- The left wall of an open-fronted nest that holds a 4 litre bottle on a scale. It joins the nest's floor, back and a level yoke that grips the bottle.
- Datum: the bottle's axis, at the top of the floor.
- The floor has a 3 mm deep rebate for this wall, 10.1 mm wide, along its left edge, which is 120 mm left of the axis. It runs from 85 mm in front to 135 mm behind.
- The back is 10 mm thick and reaches 262 mm up. Its rear face is 135 mm behind the axis.
- The yoke is 10 mm thick, with its underside 145 mm up, and runs from 85 mm in front to 128 mm behind.
- Back and yoke each reach 3 mm into this wall. All three neighbours are PP.
- Load: up to 60 N sideways at the yoke.
- Hands reach in from the front. Rinsed with water, wiped with isopropanol.
- 40 a year.

The wall has to place three other sheets and then be welded to them, so it is PP, 10 mm thick to suit the floor's rebate. It is 220 mm deep. Its 265 mm height is the back's 262 mm plus the 3 mm that stands in the floor.

Two cuts, 3 mm deep and just over 10 mm wide, take the neighbours: a level groove for the yoke and a rebate down the rear edge for the back. The nest then locates itself for welding. Both cuts are on the inner face, so the router makes them and the outline without turning the sheet.

At the floor, 60 N at 150 mm, the middle of the yoke's edge, gives 9 N m. Over a section of 220 x 10 mm that is about 2.5 MPa, even without help from the back.

The upper front corner is rounded to 25 mm, where hands and bottles pass.

The model, in build123d:

```python
"""Left nest side.

The origin lies in the middle of the wall's thickness, 115 mm left of the bottle's axis and level with the floor's top; x points right, y to the rear.
"""

import math
from collections import namedtuple
from build123d import *

CUT = Mode.SUBTRACT
SIDES = (-1, 1)
WIDTH, DEPTH, HEIGHT, SKIRT_Z = 1800, 1100, 1900, 90
WALL, THICK, THIN = 10, 15, 5  # the three sheets of the shell
INNER_RIGHT, INNER_REAR, CEILING = WIDTH - WALL, DEPTH - WALL, HEIGHT - WALL
BAY_X = 1400
MIDDLE_X = BAY_X / 2
PARTITION_X = BAY_X - WALL
STATIONS_X = (400, 1000)
SHELF_Z = 930
GROOVE, GROOVE_PLAY = 3, 0.2  # a sheet's edge stands in a groove of the next while they are welded
EDGE, EDGE_RIGHT, EDGE_REAR, EDGE_PARTITION, EDGE_TOP = WALL - GROOVE, *(face + GROOVE for face in (INNER_RIGHT, INNER_REAR, PARTITION_X, CEILING))
TUBE = 50
FRAME_Z = 100
FLOOR_Z = FRAME_Z + TUBE
FLOOR_TOP = FLOOR_Z + WALL
PANEL_H = 444
PANEL_Z = 422
DOOR_SPAN, DOOR_Y, DOOR_GAP = 900, 525, 2
UPPER_DOOR = (1395, 810)
NICHE_HINGE = dict(height=44, leaf=20, thick=5, screw=4, screw_at=(13, 12))
STOP_BAR_H = 20
Cover = namedtuple("Cover", "at width height rows columns lap thick", defaults=(4, 30, THIN))
BAY_COVER = Cover((DOOR_Y, UPPER_DOOR[0]), 876, 804, rows=5, columns=6, lap=25, thick=WALL)  # behind the upper doors
BAY_RIM = (DOOR_SPAN + 30, UPPER_DOOR[1] + 30)
TUB_Y, TUB_Z, TUB_FALL = 100, 665, 1  # the low front edge, and degrees
BACK_Y = 680
PLENUM_Y = BACK_Y + THICK
DECK_Z = 790
SILL_Z, TUB_FRONT_Z = DECK_Z - WALL, TUB_Z - 2 * WALL
WALL_RIBS_X = [x - 98 for x in STATIONS_X]
BRIDGE_Z, BRIDGE_W = 715, 200
BEARERS_X = (WALL, *(x + d for x in STATIONS_X for d in (-BRIDGE_W / 2 - WALL, BRIDGE_W / 2)), MIDDLE_X - 2 * WALL, MIDDLE_X + WALL, PARTITION_X - WALL)
HOLSTER_AT = (PARTITION_X, 220, 1000)
GUN_PITCH = 80
BELTS_X = (80, 1320)
WEIGHT_TUBE_Z = 1010
TUBE_SHELF = 100
NICHE_X = 1571
NICHE_Z = 653
NICHE_W = 270
NICHE_H = 350
NICHE_RIM = (NICHE_W + 4, NICHE_H + 4)
LANCE_Y = 300
COLUMN_W = 200
COLUMN_Y = 590
COLUMN_Z = (1040, 1810)
LIFT_Y = 638
CARRIAGE_D = 44
SHIELD_W, SHIELD_Y = 65, 570
ARM_ROOT = LIFT_Y - CARRIAGE_D / 2
NEST_W, NEST_Y, NEST_Z, NEST_TOP, NEST_R = 240, (215, 435), 810, 1072, 25
YOKE_Z = 955
MANIFOLD_D = 90
MANIFOLD_AT = (1035, INNER_REAR - MANIFOLD_D / 2, 400)
MANIFOLD_FEEDS_X = (160, 200)
PIPE_STAY_Z = 1300
PIPE_STAY_X = [x + 20 * s for x, s in zip(MANIFOLD_FEEDS_X, SIDES)]
CARBOY = (290, 265, 325)
CARBOY_Z = PANEL_Z + (STOP_BAR_H - PANEL_H) / 2
RUNNER_L = CARBOY[1]
SUMP_AT = (600, 460)
GUTTERS_X, GUTTERS_Y = (60, 1340), (60, 1000)  # lead a leak to the sump


def corners(width, height, at=(0, 0)):
    return [(at[0] + s * width / 2, at[1] + t * height / 2) for s in SIDES for t in SIDES]


def span(u0, u1, v0, v1, r=0, mode=Mode.ADD):
    """A rectangle of the open sketch, between its limits."""
    oblong(abs(u1 - u0), abs(v1 - v0), ((u0 + u1) / 2, (v0 + v1) / 2), r, mode)


def oblong(width, height, at=(0, 0), r=0, mode=Mode.ADD):
    with Locations(at):
        if r:
            RectangleRounded(width, height, r, mode=mode)
        else:
            Rectangle(width, height, mode=mode)


def lying(u0, u1, v, thick=WALL):
    """The two ends of the middle of a level sheet's edge, and its thickness; its underside lies at v."""
    return (u0, v + thick / 2), (u1, v + thick / 2), thick


def standing(u, v0, v1, thick=WALL):
    """The same for an upright sheet, whose left face lies at u."""
    return (u + thick / 2, v0), (u + thick / 2, v1), thick


def framed(width, height, at, thick=WALL):
    """The four edges of a frame of sheets with this outer size."""
    (u0, v0), *_, (u1, v1) = corners(width, height, at)
    return [lying(u0, u1, v, thick) for v in (v0, v1 - thick)] + [standing(u, v0 + thick / 2, v1 - thick / 2, thick) for u in (u0, u1 - thick)]


def grooves(name):
    """Routs a sheet's grooves; those along its edges are rebates."""
    for plane, edges in GROOVES[name].values():
        with BuildSketch(plane) as layout:
            for start, end, thick in edges:
                SlotCenterPoint((Vector(start) + Vector(end)) / 2, end, thick + GROOVE_PLAY)
        extrude(layout.sketch, GROOVE, both=True, mode=CUT)


GROOVES = {}  # each sheet's grooved sides: the face's plane, and the edges that stand in it
NICHE_AXIS_X = NICHE_X + (NICHE_W - DOOR_GAP) / 2


def tub_level(y):
    """The height of the tub's floor at y."""
    return TUB_Z + (y - TUB_Y) * math.tan(math.radians(TUB_FALL))


LONG_WALL_EDGES = [
    *[standing(x, SKIRT_Z, HEIGHT) for x in (0, INNER_RIGHT)],
    *[lying(WALL, INNER_RIGHT, z) for z in (FLOOR_Z, CEILING)],
    standing(PARTITION_X, FLOOR_TOP, CEILING),
    lying(BAY_X, INNER_RIGHT, SHELF_Z),
]
REAR_BRACKET_EDGES = [
    *[lying(x - TUBE_SHELF / 2, x + TUBE_SHELF / 2, WEIGHT_TUBE_Z - WALL) for x in BELTS_X],
    lying(*[MANIFOLD_AT[0] + x for x in PIPE_STAY_X], PIPE_STAY_Z, THICK),
]
FLOOR_EDGE, SHELF_EDGE, ROOF_EDGE = (lying(EDGE, EDGE_REAR, z) for z in (FLOOR_Z, SHELF_Z, CEILING))
TUB_EDGES = [
    lying(EDGE, TUB_Y, SILL_Z),
    standing(TUB_Y - WALL, TUB_FRONT_Z, SILL_Z),
    (*[(y, tub_level(y) - WALL / 2) for y in (TUB_Y, DEPTH)], WALL),
    standing(BACK_Y, tub_level(BACK_Y), EDGE_TOP, THICK),
]
HOLSTER_EDGE = lying(HOLSTER_AT[1] - GUN_PITCH, HOLSTER_AT[1] + GUN_PITCH, HOLSTER_AT[2] - THICK, THICK)
PARTITION_EDGE = standing(PARTITION_X, EDGE, EDGE_REAR)
GUTTERS = [*[lying(*GUTTERS_X, y - WALL / 2) for y in GUTTERS_Y], standing(SUMP_AT[0] - WALL / 2, *GUTTERS_Y)]
GROOVES |= {
    "Front wall": {"+Y": (Plane.XZ.offset(-WALL), [*LONG_WALL_EDGES, lying(WALL, PARTITION_X, SILL_Z), *framed(*NICHE_RIM, (NICHE_X, NICHE_Z))])},
    "Rear wall": {"-Y": (Plane.XZ, [*LONG_WALL_EDGES, lying(WALL, PARTITION_X, tub_level(INNER_REAR) - WALL), *REAR_BRACKET_EDGES])},
    "Left wall": {"+X": (Plane.YZ.offset(WALL), [FLOOR_EDGE, *TUB_EDGES, ROOF_EDGE])},
    "Right wall": {"-X": (Plane.YZ, [FLOOR_EDGE, SHELF_EDGE, ROOF_EDGE, *framed(*BAY_RIM, BAY_COVER.at)])},
    "Cover seat": {"+Z": (Plane.XY.offset(WALL), framed(*BAY_RIM, (0, 0)))},
    "Partition": {"-X": (Plane.YZ, [*TUB_EDGES, HOLSTER_EDGE]), "+X": (Plane.YZ.offset(WALL), [SHELF_EDGE])},
    "Floor": {"+Z": (Plane.XY.offset(WALL), [standing(MIDDLE_X - WALL / 2, TUB_Y, PLENUM_Y), PARTITION_EDGE, *GUTTERS])},
    "Roof": {"-Z": (Plane.XY, [lying(EDGE, PARTITION_X, BACK_Y, THICK), PARTITION_EDGE])},
}
GROOVES |= {
    "Tub floor": {"-Z": (Plane.XY.offset(-WALL), [standing(MIDDLE_X - WALL / 2, 0, PLENUM_Y - TUB_Y + GROOVE)])},
    "Sill": {"-Z": (Plane.XY, [lying(0, EDGE_PARTITION - EDGE, TUB_Y - WALL - EDGE)])},
    "Tub front": {"+Y": (Plane.XZ, [lying(EDGE, EDGE_PARTITION, TUB_Z - WALL), *[standing(x, BRIDGE_Z, SILL_Z) for x in sorted(BEARERS_X)]])},
    "Back wall": {
        "-Y": (Plane.XZ, [standing(x, BRIDGE_Z, DECK_Z - THICK) for x in sorted(BEARERS_X)]),
        "+Y": (Plane.XZ.offset(-THICK), [standing(x, TUB_Z, EDGE_TOP, THICK) for x in WALL_RIBS_X]),
    },
}
NICHE_STILE_L = NICHE_RIM[1] - 2 * WALL
GROOVES |= {
    "Niche rail": {"+Y": (Plane.XZ.offset(-WALL), [lying(EDGE, NICHE_RIM[0] - EDGE, 0, THIN)])},
    "Niche stile": {"+X": (Plane.YZ.offset(WALL), [lying(0, NICHE_STILE_L, 0, THIN)])},
    "Niche door": {"+Y": (Plane.XZ.offset(-NICHE_HINGE["thick"] - WALL), framed(*NICHE_RIM, (NICHE_AXIS_X - NICHE_X, 0), WALL + DOOR_GAP))},
}
COLUMN_H, COLUMN_SIDE_W = COLUMN_Z[1] - COLUMN_Z[0], BACK_Y - COLUMN_Y - EDGE
GROOVES |= {
    "Arm": {"-Z": (Plane.XY, [lying(-SHIELD_W / 2, SHIELD_W / 2, SHIELD_Y - WALL / 2 - ARM_ROOT)])},
    "Column front": {"+Y": (Plane.XZ.offset(-WALL), framed(COLUMN_W, COLUMN_H, (0, COLUMN_H / 2)))},
    "Column side": {"+Z": (Plane.XY.offset(WALL), [standing(COLUMN_SIDE_W - WALL, 0, COLUMN_H)])},
}
NEST_FRONT, NEST_REAR = (y - LANCE_Y for y in NEST_Y)
NEST_BACK_W = NEST_W - 2 * EDGE
GROOVES |= {
    "Nest floor": {"+Z": (Plane.XY, [*[standing(x, NEST_FRONT, NEST_REAR) for x in (-NEST_W / 2, NEST_W / 2 - WALL)], lying(-NEST_W / 2, NEST_W / 2, NEST_REAR - WALL)])},
    **{
        f"{hand} nest side": {up: (Plane.YZ.offset(-s * WALL / 2), [lying(NEST_FRONT, NEST_REAR, YOKE_Z - NEST_Z), standing(NEST_REAR - WALL, -GROOVE, NEST_TOP - NEST_Z)])}
        for hand, up, s in zip(("Left", "Right"), ("+X", "-X"), SIDES)
    },
    "Nest back": {"+Z": (Plane.XY.offset(WALL), [lying(0, NEST_BACK_W, YOKE_Z - NEST_Z)])},
}
GROOVES["Carboy runner"] = {"+Z": (Plane.XY.offset(WALL), [lying(0, RUNNER_L, CARBOY_Z - THICK - FLOOR_TOP, THICK)])}
name = "Left nest side"

with BuildPart() as side:
    with BuildSketch(Plane.YZ) as outline:
        span(NEST_FRONT, NEST_REAR, -GROOVE, NEST_TOP - NEST_Z)
        fillet(outline.vertices().group_by(Axis.X)[0].sort_by(Axis.Y)[-1], NEST_R)
    extrude(amount=WALL / 2, both=True)
    grooves(name)

result = side.part
```
